Users clamp a centrifuge rotor with a plastic hand knob; this is the metal thread inside it. Measure from the knob's underside, which bears on the rotor's hub.

The knob has a 6.6 mm bore up to 16 mm, then a seat of 9.9 mm bore from 16 to 22 mm, open at the top. The shaft's M6 thread, 12 mm deep, starts 2 mm below the datum when the rotor sits properly. If the rotor has missed its drive pin it stands 8 mm higher, and the thread is then 10 mm below. In that case the stud must not catch, so that the user notices. Hand torque reaches 1 N m, many times a day. Water and ethanol vapour are around it at up to 65 °C. We need 400 a year, and the stud must never turn or pull out of the knob.

Its length is the safety feature. The stud is 25 mm long under the head, and the head rests at 16 mm, so 9 mm projects. That gives 7 mm in the shaft's thread when the rotor is seated, and falls 1 mm short when it is not.

The head is 10 mm across and 6 mm high, fills the seat, and goes in from the top. Tightening pulls its shoulder down onto the seat's floor, so the clamping force never works against the press fit. At 1 N m that force is about 1 / (0.2 x 0.006) = 830 N, or 46 MPa on the M6 core. The head is knurled and 0.1 mm over the seat, so it bites into the plastic and cannot turn. A 0.4 mm chamfer leads it in.

The M6 thread covers the last 14 mm, with a 0.7 mm chamfer to find the shaft by feel. It is turned, threaded, knurled and parted off in one chucking from 303 stainless, then passivated.

The part in FreeCAD (millimetres):

```python
"""Knob stud. M6; origin under its head."""

import FreeCAD as App
import Part
from FreeCAD import Vector

STUD_HEAD = (10, 6)
STUD_L = 25


def turned(*outline):
    """A body of revolution from (r, z) corners."""
    points = [Vector(r, 0, z) for r, z in outline]
    section = Part.Face(Part.makePolygon(points + points[:1]))
    return section.revolve(Vector(0, 0, 0), Vector(0, 0, -1), 360)


STUD_SECTION = [(2.3, -STUD_L), (3, 0.7 - STUD_L), (3, 0), (STUD_HEAD[0] / 2 - 0.4, 0), (STUD_HEAD[0] / 2, 0.4)]

result = turned((0, -STUD_L), *STUD_SECTION, (STUD_HEAD[0] / 2, STUD_HEAD[1]), (0, STUD_HEAD[1]))
Part.show(result)
```
